In each of a head's twenty nozzle units, a tiny motor turns a steel nozzle shaft that must also slide 1 mm back when a part touches down. This piece joins the two. Distances run rearward from the front face of the front bearing. Two 3 x 6 x 2 mm bearings sit at 0 and 11, with a 9 mm stator between them and a magnet of 3 mm bore, 8.2 mm long, inside it. The shaft's stem is 1.99 mm; ahead of it a 2.9 mm part with two flats 2.06 mm apart runs from -3.5 to -1.6 at rest. A spring of 3.1 mm inside diameter surrounds that zone and bears on the front bearing. An encoder drum on the shaft must come to rest at 13.1. Torque peaks at 0.6 mN·m, and 20,000 go out a year.

The shaft slides in this piece at every touch-down, so I make it of bearing bronze against the steel. It is turned and reamed to 2 mm, which leaves 0.01 mm of play on the stem. Outside it measures 2.98 mm, for bonding into bearings and magnet.

A collar 3.6 mm across and 0.4 mm thick stands behind the front bearing. It touches only the inner ring and sets where the magnet begins.

The front end reaches to -2.4, inside the spring, and is slotted 2.1 mm wide as a fork for the shaft's flats. At rest they overlap by 0.8 mm. Torque is so small that each prong feels about 0.3 N. The slot's floor lies at -0.6, exactly 1 mm behind the flats, so it also stops the stroke. The rear end is cut at 13.1, where the encoder drum lands and stops the return.

CAD program (CadQuery, mm):

```python
"""Spindle sleeve. z runs rearward along its axis; the front face of the front bearing lies at z = 14."""

import cadquery as cq

FINE_BOND = 0.02
MR63_BORE = 3
MR63_W = 2
FRONT_MR63 = 14
WINDING_L = 9
WINDING_AT = FRONT_MR63 + MR63_W
REAR_MR63 = WINDING_AT + WINDING_L
READ_HEAD_AT = REAR_MR63 + MR63_W
QUILL_BORE = 2
QUILL_D = MR63_BORE - FINE_BOND
COLLAR_D = 3.6
COLLAR_L = 0.4
TOUCH = 1
MAGNET_AT = WINDING_AT + COLLAR_L
FORK_W = 2.1
DOG_END = 12.4
FORK_AT = 11.6
SEAL_AT = READ_HEAD_AT + 0.1

QUILL = [(QUILL_BORE / 2, FORK_AT), (QUILL_D / 2 - 0.1, FORK_AT), (QUILL_D / 2, FORK_AT + 0.3), (QUILL_D / 2, WINDING_AT), (COLLAR_D / 2, WINDING_AT), (COLLAR_D / 2, MAGNET_AT),
         (QUILL_D / 2, MAGNET_AT), (QUILL_D / 2, SEAL_AT - 0.3), (QUILL_D / 2 - 0.1, SEAL_AT), (QUILL_BORE / 2, SEAL_AT)]

fork = (
    cq.Workplane("XY", origin=(0, 0, FORK_AT))
    .box(2 * QUILL_D, FORK_W, DOG_END + TOUCH - FORK_AT, centered=(True, True, False))
)

result = (
    cq.Workplane("XZ")
    .polyline(QUILL)
    .close()
    .revolve(360, (0, 0, 0), (0, 1, 0))
    .cut(fork)
)
```
